A small touch screen sits in a cutout of a sheet-steel wall. Its front bezel rests on the outside. Something must hold it from behind, and must come off with a screwdriver or key if the screen fails.

- The wall is 1.5 mm thick, and its cutout is 119 x 93 mm.
- The screen's body is 118 mm wide and 92 mm high. It reaches 30 mm back from the wall's outer face.
- Its back has two M4 threads, 8 mm deep, at 40 mm left and right of the centre.
- A lead leaves the back 34 mm below the centre.
- The screen weighs 0.24 kg. Finger pressure goes into the bezel, so only the vehicle's shaking pulls the screen outward.
- Dry indoor air; 100 a year.

The screen only has to be kept from falling forward, so a simple U-shaped bridge is enough. Its back lies on the screen and its two legs stand on the inside of the wall. Two M4 screws draw the screen back and pinch the wall between bezel and legs.

It is a 2 mm DC01 strip, laser cut and bent twice. An M4 x 8 screw through it still has 6 mm of thread.

The legs' inner faces are 130 mm apart. They land 5.5 mm outside the cutout's edge, on sound sheet. The strip is 40 mm wide, so it ends 20 mm below the centre and stays clear of the lead.

Inside, the legs are 29 mm long, with a tolerance of 0.3 mm either way. That is 0.5 mm more than the depth of the body behind the wall. Legs of exactly that depth, 28.5 mm, would leave the screws nothing to draw up, and if they were bent short, the screws would seat on the screen and leave it loose. With the extra 0.5 mm the bends always err on the long side, by 0.2 to 0.8 mm, and the screws draw the back in by that much.

The model, in FreeCAD:

```python
"""Screen clamp. Its legs bear on the wall's inside. The origin is the screen's centre on the wall's outer face; z points out of the wall, and y is up"""

import FreeCAD as App
import Part
from FreeCAD import Vector

CLEAR = {3: 3.4, 4: 4.5, 5: 5.5, 6: 6.6, 8: 9, 10: 11}  # ISO 273 medium
SHEET = 1.5
SCREEN_BODY, CLAMP_W, CLAMP_T, CLAMP_SPAN, CLAMP_SCREW_X = (118, 92, 30), 40, 2, 132, 40
CLAMP_DRAW = 0.5  # the screws draw the back in by this much; it makes the legs 29 long inside, within 0.3 either way


def rounded_block(length, width, z0, z1, radius):
    """A block from z0 to z1, centred on the z axis, with its two lower edges along y rounded."""
    block = Part.makeBox(length, width, z1 - z0, Vector(-length / 2, -width / 2, z0))
    edges = [e for e in block.Edges
             if abs(e.CenterOfMass.z - z0) < 1e-3 and abs(e.CenterOfMass.x) > length / 4]
    return block.makeFillet(radius, edges)


def bent_strip(span, back, top, thickness, width):
    """A U of sheet, bent at a radius of one thickness; span and back are those of its middle line."""
    t = thickness / 2
    outside = rounded_block(span + thickness, width, back - t, top, 2 * thickness)
    inside = rounded_block(span - thickness, width, back + t, top, thickness)
    return outside.cut(inside)


back = -SCREEN_BODY[2] - CLAMP_DRAW - CLAMP_T / 2
clamp = bent_strip(CLAMP_SPAN, back, -SHEET, CLAMP_T, CLAMP_W)
for x in (-CLAMP_SCREW_X, CLAMP_SCREW_X):
    clamp = clamp.cut(Part.makeCylinder(CLEAR[4] / 2, 2 * SCREEN_BODY[2], Vector(x, 0, -2 * SCREEN_BODY[2])))

result = clamp
Part.show(result)
```
